The top cover of a pocket quadcopter hides the electronics and is what the user grips. Heights are from the ground; x and y from midway between the four lugs, nose +y; millimetres.

- It sits on a rim at z 20.0, 24.6 wide at the waist, y −29.9 to 32.1. A notch in the rim at the tail, 4 wide and 0.7 deep, lets a tool in to prise it off.
- Four lugs of 4.2 radius rise through that level to z 21.1 at (±17.1, ±19.2) and run into the body's sides.
- Ledges inside the body, with undersides that rise at 25° from z 13.4 to 13.6 at their inner faces, are there to hold it: x ±6, inner faces at y 30.15 and −27.95.
- Two status lights below (±8.6, 21.1) must show.
- An aerial wire inside reaches z 23.5.
- Folded propeller blades pass over it: stay below z 25.5 on the centreline and 24.7 at x ±10.
- It comes off for repair without damage.
- A hand presses on the crown with 15 N.
- 200,000 are needed a year.

Between the aerial at z 23.5 and the blades at 25.5 there are 2 mm for the roof and its clearances. I put the crown at z 25.4 with a 0.95 mm wall and arch it across, so that it falls to about 24.3 at x 10, where the blades hang lower. The arch also stiffens the roof against the 15 N grip, which a sample must prove.

Moulded ABS gives a glossy shell with its fastenings built in. Four hooks reach down to the ledges. Each is about 1 mm thick at the root and 6.85 mm long to its barb's tip. Bending it 0.45 mm strains it by 1.5 × 0.45 × 0.97 / 6.85² = 1.4 %, fine for occasional removal. The barbs slope at 45° from level, from z 13.65 at the hook's face down to 13.15 at the barb's tip, so they take up play, and slide off the ledges' inner edges when the cover is prised. At the ledges' own 25° they could lock and break: ABS rubs on ABS at 0.5 or more, and tan 25° is only 0.47, where tan 45° is 1. The lead-in under each barb starts right at its tip.

The rim is arched over the lugs with 0.1 mm of clearance. Two bevelled diamond windows, 1.9 × 3.6 mm clear, show the lights.

The part in CadQuery (millimetres):

```python
"""Canopy."""

import math
import cadquery as cq

wall = 0.95  # of the shells
rib_t = 1.1
draft = 0.6
play = 0.1  # each side of what moves or drops in
seam_z = 13.0  # lower cover to chassis
rim_z = 20.0  # chassis to canopy
lug_z = 21.1
crown_z = 25.4
nose_y, tail_y = 32.1, -29.9
waist_half = 12.3
side_fall, side_run, side_fullness = 2.45, 30, 2.8  # the sides draw in toward the ends
end_half, end_sag = 7.8, 0.3
corner_clip = 1.55
crease_half, crease_fall = 10.1, 2.3
crown_r, camber_r = 175, 47  # along and across
skirt_h, facet_bulge = 0.6, 0.12
window_at, window_turn = (8.6, 21.1), 6
window_clear, window_bevel = (1.9, 3.6), (3.5, 5.8)
window_z, window_tilt, window_deep = 22.2, 22, 1.5
hook_x, hook_w, hook_inset, hook_tip_z = 6.0, 2.6, 2.0, 12.2
catch_z = 13.4
barb_slope = 45  # from level; at the ledges' 25 ABS could lock on ABS
barb = 0.45
guide_y = 3.0
hinge_x, hinge_y = 17.1, 19.2
arm_angle = 23  # from sideways
lug_r = 4.2
lug_flare = 13.5
lug_back = 11
lug_edge = 2.1


def lean(height, angle=draft):
    return height * math.tan(math.radians(angle))


def half_width(y):
    return waist_half - side_fall * (abs(y) / side_run) ** side_fullness


def across(profile, x, width):
    """A (y, z) profile drawn across the body, width wide about x."""
    return cq.Workplane("YZ", origin=(x, 0, 0)).polyline(profile).close().extrude(width / 2, both=True)


def at_lugs(shape):
    """Four copies of a feature of the front right lug: front left, front right, rear left, rear right."""
    right = shape.rotate((0, 0, 0), (0, 0, 1), arm_angle).translate((hinge_x, hinge_y, 0))
    front = right.union(right.mirror("YZ"))
    return front.union(front.mirror("XZ"))


def lug_block(inset, z0, z1, edge):
    """A lug's outline, drawn in by inset, from z0 to z1, with the edge at z1 rounded."""
    r, flare = lug_r - inset, math.radians(lug_flare)
    heel = (r * math.sin(flare), -r * math.cos(flare))
    return (
        cq.Workplane("XY", origin=(0, 0, z0))
        .moveTo(*heel)
        .threePointArc((r, 0), (0, r))
        .lineTo(-lug_back, r)
        .lineTo(-lug_back, heel[1] - (lug_back + heel[0]) * math.tan(flare))
        .close()
        .extrude(z1 - z0, taper=draft)
        .faces(">Z")
        .edges("not <X")
        .fillet(edge)
    )


def hook_face(way):
    """The y of the canopy hooks' outer faces at the nose (1) or the tail (-1)."""
    return (nose_y if way > 0 else tail_y) - way * hook_inset


def canopy_body(inset, bottom):
    """The crown between two side facets, drawn in by inset and carried down to bottom."""
    sections = []
    for k in range(-5, 6):
        y = k * (nose_y + 1) / 5
        top = crown_z - y * y / (2 * crown_r)
        crease = crease_half - crease_fall * (y / nose_y) ** 2
        foot = cq.Vector(half_width(y) - lean(skirt_h, 3), rim_z + skirt_h)
        shoulder = cq.Vector(crease, top - crease**2 / (2 * camber_r))
        way = (shoulder - foot).normalized()
        out = cq.Vector(way.y, -way.x)
        roof = cq.Vector(crease / camber_r, 1).normalized()
        foot = foot - (out + cq.Vector(1, 0)) * (inset / (1 + out.x))
        shoulder = shoulder - (out + roof) * (inset / (1 + out.dot(roof)))
        middle = (foot + shoulder) * 0.5 + out * facet_bulge
        points = [cq.Vector(foot.x + lean(foot.y - bottom, 3), bottom), foot, middle, shoulder]
        right, left = ([(hand * p.x, p.y) for p in points] for hand in (1, -1))
        section = (
            cq.Workplane("XZ", origin=(0, y, 0))
            .moveTo(*left[1])
            .lineTo(*left[0])
            .lineTo(*right[0])
            .lineTo(*right[1])
            .threePointArc(right[2], right[3])
            .threePointArc((0, top - inset * math.hypot(1, y / crown_r)), left[3])
            .threePointArc(left[2], left[1])
            .close()
        )
        sections.append(section.val())
    body = cq.Workplane(obj=cq.Solid.makeLoft(sections))

    trims = []
    for z, draw in (
        (bottom - 1, inset - lean(rim_z - bottom + 1, 2)),
        (crown_z + 1, inset + lean(crown_z + 1 - rim_z, 2)),
    ):
        x0 = end_half - 0.4 * draw
        x1 = x0 + 6
        ends = []
        for end, way in ((nose_y, 1), (tail_y, -1)):
            y0 = end - way * (draw + end_sag)
            slope = corner_clip / (half_width(end - way * (end_sag + corner_clip)) - end_half)
            ends.append((end - way * draw, y0, y0 - way * 6 * slope))
        (nose, nose_corner, nose_side), (tail, tail_corner, tail_side) = ends
        trim = (
            cq.Workplane("XY", origin=(0, 0, z))
            .moveTo(-x0, nose_corner)
            .threePointArc((0, nose), (x0, nose_corner))
            .lineTo(x1, nose_side)
            .lineTo(x1, tail_side)
            .lineTo(x0, tail_corner)
            .threePointArc((0, tail), (-x0, tail_corner))
            .lineTo(-x1, tail_side)
            .lineTo(-x1, nose_side)
            .close()
        )
        trims.append(trim.val())
    return body.intersect(cq.Workplane(obj=cq.Solid.makeLoft(trims, True)))


def windows():
    """The two diamond windows with their bevels."""
    (clear_w, clear_l), (bevel_w, bevel_l) = window_clear, window_bevel
    steps = [
        (clear_w - 0.2, clear_l - 0.2, -2.0),
        (clear_w, clear_l, 0),
        (bevel_w, bevel_l, window_deep),
        (bevel_w + 0.2, bevel_l + 0.2, window_deep + 1.5),
    ]
    diamonds = [
        cq.Wire.makePolygon(
            [
                cq.Vector(x, y, window_z + z - lean(x, window_tilt))
                for x, y in ((w / 2, 0), (0, l / 2), (-w / 2, 0), (0, -l / 2))
            ],
            close=True,
        )
        for w, l, z in steps
    ]
    window = cq.Workplane(obj=cq.Solid.makeLoft(diamonds, True))
    right = window.rotate((0, 0, 0), (0, 0, 1), window_turn).translate((*window_at, 0))
    return right.union(right.mirror("YZ"))


def arches():
    """The room that the canopy's rim leaves for the lugs."""
    return at_lugs(lug_block(-play, seam_z, lug_z + play, lug_edge + play))


inside = cq.Workplane("XY")
for way in (1, -1):  # snap hooks; their sloped barbs take up the play, and slide off the ledges' inner edges when the canopy is prised off
    y, tip, out = hook_face(way), hook_tip_z, barb + play / 2
    profile = [
        (y + way * 1.4, rim_z + 3),
        (y + way * 1.4, rim_z),
        (y, rim_z),
        (y, catch_z + lean(out / 2, barb_slope)),
        (y + way * out, catch_z - lean(out / 2, barb_slope)),
        (y - way * 0.15, tip),
        (y - way * 0.75, tip),
        (y - way * 1.05, rim_z + 3),
    ]
    for hand in (1, -1):
        inside = inside.union(across(profile, hand * hook_x, hook_w))
for hand in (1, -1):  # guides inside the chassis's rim
    x = half_width(guide_y) - wall - 2 * play
    inside = inside.union(
        cq.Workplane("XY", origin=(hand * (x - 1.1 / 2), guide_y, rim_z - 0.9))
        .box(1.1, rib_t, 4.5 + 0.9, centered=(True, True, False))
    )
below_rim = (
    cq.Workplane("XY", origin=(0, (nose_y + tail_y) / 2, hook_tip_z - 1))
    .box(2 * waist_half, nose_y - tail_y, rim_z - hook_tip_z + 1, centered=(True, True, False))
)
inside = inside.intersect(canopy_body(wall / 2, rim_z - 0.5).union(below_rim))

canopy = (
    canopy_body(0, rim_z)
    .cut(canopy_body(wall, rim_z - 1))
    .cut(arches())
    .cut(windows())
    .union(inside)
)

result = canopy
```
